- One side of a gantry's cantilever beam, closed by a matching half on the other side.
- Datum: the beam's inner end and its upright middle plane. The beam is 2,980 mm long and 300 mm square outside, because the carriage runs round it.
- The column's axis is 360 mm from the inner end. Cables rise there through a 110 mm way in bottom and top.
- The outer side carries a guide rail over the last 1,800 mm. A jib plate goes on it 980 mm from the inner end, at mid-height, with screws 80 mm apart along and 96 mm upright.
- A cable trough lies on top, its screw line 55 mm from the middle plane, with screws 605, 1,155, 1,705 and 2,805 mm from the inner end. The fixed end of an energy chain is screwed down through the trough on the same line, 2,060 mm from the inner end, with four screws 30 mm apart each way.
- Load: 310 kg, up to 2.0 m beyond the column's face.
- Stiffening plates must go inside.
- 30 a year.

Stiffeners can't be welded inside a finished tube, so the beam is split. This half is a channel of 8 mm S235, laser-cut flat with its holes and folded twice, with a 300 mm web and 150 mm legs.

The split runs along the middle of top and bottom. That leaves the side, where the rail sits, in one piece. The cable way lies on the split, so each half gets two half-rounds.

The closed box, with its round corners, has a second moment of about 128 million mm⁴. Under 3,040 N at 2.0 m it sags 0.30 mm. A 5 mm wall would sag 0.46 mm and give the screws less thread. With 8 mm, the jib's four M8 and the trough's and the chain's M6 threads are cut directly in the wall, so no nuts are needed where no hand can reach.

The inside bend radius is 12 mm, one and a half times the thickness.

The part in CadQuery (millimetres):

```python
"""Near beam half, lying on its outer side: x = 0 is the inner end, z = 0 the outer face and z = 150 the beam's middle plane; the beam's top looks toward -y.
BEAM_START, TROUGH_START, JIB_X and BEAM_CHAIN_X count from the column's axis."""

import cadquery as cq

CABLE_WAY = 110
BEAM, BEAM_WALL, BEAM_BEND = 300, 8, 12
BEAM_START, BEAM_L = -360, 2980
TROUGH_START = 155
TROUGH_Y = -55
TROUGH_HOLES = [(x, 0) for x in (90, 640, 1190, 2290)]
JIB_X = 620
JIB_HOLES = (80, 96)
CHAIN_HOLES = (30, 30)
BEAM_CHAIN_X = 1700  # the middle of the four screws of the energy chain's fixed end


def bar(width, height, radius, z=0):
    """Bar along x from height z up, with its two lower edges rounded."""
    return (
        cq.Workplane("XY", origin=(0, 0, z))
        .box(BEAM_L, width, height, centered=(False, True, False))
        .edges("|X and <Z")
        .fillet(radius)
    )


def up(z, x=0, y=0):
    """A workplane that looks toward +z."""
    return cq.Workplane("XY", origin=(x, y, z))


def flank(y, x=0, z=0):
    """A workplane that looks toward -y."""
    return cq.Workplane("XZ", origin=(x, y, z))


channel = bar(BEAM, BEAM / 2, BEAM_BEND + BEAM_WALL).cut(
    bar(BEAM - 2 * BEAM_WALL, BEAM / 2, BEAM_BEND, BEAM_WALL)
)

result = (
    channel
    .copyWorkplane(flank(BEAM / 2, -BEAM_START, BEAM / 2))
    .circle(CABLE_WAY / 2)
    .cutBlind(BEAM)
    .copyWorkplane(up(BEAM_WALL, JIB_X - BEAM_START))
    .rarray(*JIB_HOLES, 2, 2)
    .circle(8 / 2)
    .cutBlind(-BEAM_WALL)
    .copyWorkplane(flank(-BEAM / 2, TROUGH_START - BEAM_START, BEAM / 2 + TROUGH_Y))
    .pushPoints(TROUGH_HOLES)
    .circle(6 / 2)
    .cutBlind(-BEAM_WALL)
    .copyWorkplane(flank(-BEAM / 2, BEAM_CHAIN_X - BEAM_START, BEAM / 2 + TROUGH_Y))
    .rarray(*CHAIN_HOLES, 2, 2)
    .circle(6 / 2)
    .cutBlind(-BEAM_WALL)
)
```
